Pump and heater of a bench refrigerated bath hang from one part, under a 1.5 kg motor, that closes the tank's rear and, at y -89, keeps hands off the heater while liquid passes (water, glycol or silicone oil, -25 to 150 °C). From the pump's axis on the deck (mm, x right, y rearwards), a gasket 1 thick seals it round an opening 178 wide ending at y 88, with M4 screws at x ±101, y -75 and 87; it takes an 8 shaft, M4 posts 48 out on both axes, M10 bushes at (±40, 34), (-46, -22) and (62, -35), a 7 bung at (-58, 18), and 9.52 pipes at (±22, -40) bending rearwards at radius 20 to run 10 up. The tank is 168 wide and 151 deep, the pump's jet runs forward at x 22, 133 to 138 down, and we need 3,000 a year.

Plate and baffle are one sheet of 1.5 mm stainless 304, laser-cut and folded, so there is no joint between them to weld. It is tumbled, then passivated after welding.

The plate is 216 mm wide and laps the deck by 19 mm at the sides and 21 mm at the rear, room for gasket and screws. The shaft's hole is 10 mm, 1 mm clear all round; it is the only one left open, so little vapour rises. The pipes pass through the plate within their bends, so their holes are slots, 13.8 x 9.7 mm, close enough to seal by welding.

The baffle ends 132.5 mm below the deck and is 156 mm wide, 6 mm clear of each tank wall. Its 36 holes of 9 mm stop a finger but open 36 x 63.6 = 2,290 mm². The jet passes only 0.5 mm under the lower edge and would strike it as it spreads, so a window 30 mm wide and 12 mm high is cut there.

The model, in build123d:

```python
"""Head plate. The origin is on the pump's axis at the plate's top face, 2.5 mm above the deck."""

from build123d import *

FRAME_T = 1.2
PLATE_T = 1.5
M4_CLEAR = 4.8
WALL = 3.0
DECK_Z = 432
PUMP_Y, GASKET_T, GASKET_SQUEEZE = 283, 1.5, 0.5
PLATE_W, PLATE_FRONT, PLATE_REAR, PLATE_SCREW_X, PLATE_SCREW_Y = 216, -89, 109, 101, (-75, 87)
BAFFLE_W, BAFFLE_H, BAFFLE_HOLE, BAFFLE_PITCH = 156, 135, 9, (19, 15)
JET_WINDOW, PIPE_SLOT, PIPE_SLOT_SHIFT = (30, 12), (13.8, 9.7), 4.55
RISER_H = 15
PLATE_Z = DECK_Z + GASKET_T - GASKET_SQUEEZE + PLATE_T
HEAD_Z = PLATE_Z + RISER_H
POST_R = 48
POST_L = 136
MOTOR_SHAFT_D = 8
MOTOR_SHAFT_L = 40
SHAFT_BORE_L = 21
SHAFT_L = 127
PIPE_X = 22
PIPE_Y = -40
HEATER_COIL = (34, 7.5, 6)
LEG_X = 40
SENSOR_AT = (-46, -22)
FLOAT_AT = (62, -35)
BULB_HOLE = (-58, 18)
BUSH_HOLE = 10.3
BUNG_HOLE = 7
CASING_Z = PLATE_Z - PLATE_T - POST_L - WALL
MOTOR_Z = HEAD_Z + FRAME_T
IMPELLER_Z = MOTOR_Z - MOTOR_SHAFT_L + SHAFT_BORE_L - SHAFT_L  # the motor's shaft bottoms in its socket
LEGS = [(x, HEATER_COIL[0]) for x in (-LEG_X, LEG_X)]
BUSHED = [*LEGS, SENSOR_AT, FLOAT_AT]
POSTS = [(POST_R, 0), (0, POST_R), (-POST_R, 0), (0, -POST_R)]
CUT, SIDES = Mode.SUBTRACT, (-1, 1)
PLATE, HEAD, MOTOR, CASING, IMPELLER = (Pos(0, PUMP_Y, z) for z in (PLATE_Z, HEAD_Z, MOTOR_Z, CASING_Z, IMPELLER_Z))
PLATE_SCREWS = [PLATE * Pos(s * PLATE_SCREW_X, y) for s in SIDES for y in PLATE_SCREW_Y]


def folded(plane, corners, t, width, radii=None):
    """A strip of sheet, centred on the plane, bent round outside corners that run anticlockwise."""
    with BuildPart() as strip:
        with BuildSketch(plane.offset(-width / 2)):
            with BuildLine():
                Polyline(corners)
                offset(amount=t, side=Side.LEFT)
            make_face()
        extrude(amount=width, dir=plane.z_dir)
        for corner, r in zip(corners[1:-1], radii or [2 * t] * len(corners)):
            for skin in (1, 0):
                fillet(strip.edges().sort_by_distance(plane.from_local_coords(corner))[skin], r - skin * t)
    return strip.part


def pierce(place, seats, d):
    """Holes under the seats, in the piece that stands at place."""
    with Locations([place.inverse() * seat for seat in seats]):
        Cylinder(d / 2, 12, mode=CUT)


def plate_outline():
    front = PLATE_FRONT + 2 * PLATE_T
    with Locations((0, (front + PLATE_REAR) / 2)):
        RectangleRounded(PLATE_W, PLATE_REAR - front, 6)


across, down = BAFFLE_PITCH
with BuildPart() as plate:
    with BuildSketch():
        plate_outline()
        Circle(MOTOR_SHAFT_D / 2 + 1, mode=CUT)
        for places, d in ((POSTS, 4.3), (BUSHED, BUSH_HOLE), ([BULB_HOLE], BUNG_HOLE)):
            with Locations(places):
                Circle(d / 2, mode=CUT)
        with Locations([(s * PIPE_X, PIPE_Y + PIPE_SLOT_SHIFT) for s in SIDES]):  # the pipes' bends are seal welded in
            SlotOverall(*PIPE_SLOT, rotation=90, mode=CUT)
    extrude(amount=-PLATE_T)
    add(folded(Plane.YZ, [(PLATE_FRONT + 10, 0), (PLATE_FRONT, 0), (PLATE_FRONT, -BAFFLE_H)], PLATE_T, BAFFLE_W))
    with BuildSketch(Plane.XZ.offset(-PLATE_FRONT)):  # the baffle keeps hands and samples off the heater
        with Locations((0, -12)):
            SlotOverall(26, 2.5)
        for row in range(7):
            with Locations([(s * 47, -21 - row * down) for s in SIDES]), GridLocations(across, 0, 3 - row % 2, 1):
                Circle(BAFFLE_HOLE / 2)
        with Locations((PIPE_X, -BAFFLE_H)):
            RectangleRounded(JET_WINDOW[0], 2 * JET_WINDOW[1], 6)
    extrude(amount=-PLATE_T, mode=CUT)
    pierce(PLATE, PLATE_SCREWS, M4_CLEAR)

result = plate.part
```
